This bucket holds one sample tube in a swinging rotor at 32,000 rpm; 3,000 a year. Heights are from its pivot axis, down negative; at speed that axis runs at 64 mm radius.

- Tube: 25.3 mm across, 89 long, thin, round bottom at -88.5, liquid to 3 mm under its rim. Pressure is 102 MPa where the bottom begins to round, 127 at the end; tube and liquid pull 60 kN.
- Hanger ring: bore 34.5 mm, lower face at -12.5.
- Cap: M30 x 1 female thread from -5 to -1.8, then a plain 30.8 mm bore; its skirt, 33.4 mm outside, must stop at -9. Seal: O-ring 28 x 1.5.
- Rotor seat: a cone 35 degrees off the cross plane, at -25.5 where its radius is 20.6. Leave 0.5 mm before contact; it then carries 210 kN. The slot below is 31.8 mm wide, the well 42.

Autoclaved at 121 °C.

The wall is the first thing to settle. A 25.5 mm bore under 102 MPa, with 1.95 mm of wall, sees about 720 MPa. That calls for titanium grade 5, aged to 1,050 MPa, and the piece is turned and bored from bar.

Toward the collar the wall thickens to 2.35 mm. There the tube's 60 kN and the shank's own 69 kN pull on 206 mm², about 630 MPa. The round end is 2.5 mm thick at its tip.

The collar is solid, 41.2 mm across, because the seat pinches it from both sides. Its 35 degree cone runs into the shank with a 2.5 mm radius. I still expect local peaks above yield there.

Above it, a 34.58 mm spigot takes the hanger 0.08 mm tight, and its top face stops the cap. The neck has a groove 2.1 mm wide and 28.4 mm across for the O-ring, below the thread, so the thread runs out into it. The bore backs the tube, and its mouth lies 2.3 mm under the tube's rim, above the liquid.

The part in CadQuery (millimetres):

```python
"""Bucket."""

from math import radians, sqrt, tan
import cadquery as cq

R_MAX = 152.5
PIVOT_R = 63.5
SEAT_ANGLE = 35
SEAT_GAP = 0.5  # a level bucket's way to its seat: 0.1 of play at the pins, 0.4 in the hanger's spans
COLLAR_R, COLLAR_TOP, COLLAR_LOW, COLLAR_EDGE = 20.6, -12.5, -25, 0.7  # solid, since the seat pinches it from two sides
SHANK_R, SHANK_FILLET = 15.1, 2.5
TIP_R, TIP_Z = 14.7, -91
BORE_R, LEAD, LEAD_L = 12.75, 0.5, 1  # takes the 1 x 3.5 inch tube, and backs its wall as high as it is filled
SPIGOT_R, SPIGOT_TOP, SPIGOT_PRESS, CHAMFER = 17.25, -9, 0.08, 0.3  # takes the hanger, and stops the cap
LAND_R, GLAND_R, GLAND_LOW, GLAND_W = 15.3, 14.2, -8, 2.1
THREAD_D = 30
THREAD_TOP = -1.8
THREAD_LEAD = 0.6
SEAT_SLOPE = tan(radians(SEAT_ANGLE))
GLAND_TOP = GLAND_LOW + GLAND_W
SHANK_Z = COLLAR_LOW - (COLLAR_R - SHANK_R) * SEAT_SLOPE
BOTTOM_Z = PIVOT_R + SEAT_GAP - R_MAX
NECK = [(SPIGOT_R + SPIGOT_PRESS / 2, COLLAR_TOP), (SPIGOT_R + SPIGOT_PRESS / 2, SPIGOT_TOP - 2 * CHAMFER), (SPIGOT_R - CHAMFER, SPIGOT_TOP),
        (LAND_R, SPIGOT_TOP), (LAND_R, GLAND_LOW), (GLAND_R, GLAND_LOW), (GLAND_R, GLAND_TOP), (THREAD_D / 2, GLAND_TOP),
        (THREAD_D / 2, THREAD_TOP - THREAD_LEAD), (THREAD_D / 2 - THREAD_LEAD, THREAD_TOP)]


def arc_middle(r, z):
    """The middle of a round end's quarter arc, with its lowest point at z."""
    return r / sqrt(2), z + r * (1 - 1 / sqrt(2))


bucket = (
    cq.Workplane("XZ")
    .moveTo(0, TIP_Z)
    .threePointArc(arc_middle(TIP_R, TIP_Z), (TIP_R, TIP_Z + TIP_R))
    .polyline([(SHANK_R, SHANK_Z), (COLLAR_R, COLLAR_LOW), (COLLAR_R, COLLAR_TOP), *NECK,
               (BORE_R + LEAD, THREAD_TOP), (BORE_R, THREAD_TOP - LEAD_L), (BORE_R, BOTTOM_Z + BORE_R)],
              includeCurrent=True)
    .threePointArc(arc_middle(BORE_R, BOTTOM_Z), (0, BOTTOM_Z))
    .close()
    .revolve(360, (0, 0), (0, 1))
    .edges(cq.selectors.NearestToPointSelector((0, 0, SHANK_Z)))
    .fillet(SHANK_FILLET)
    .edges(cq.selectors.NearestToPointSelector((0, 0, COLLAR_LOW)))
    .fillet(COLLAR_EDGE)
)

result = bucket
```
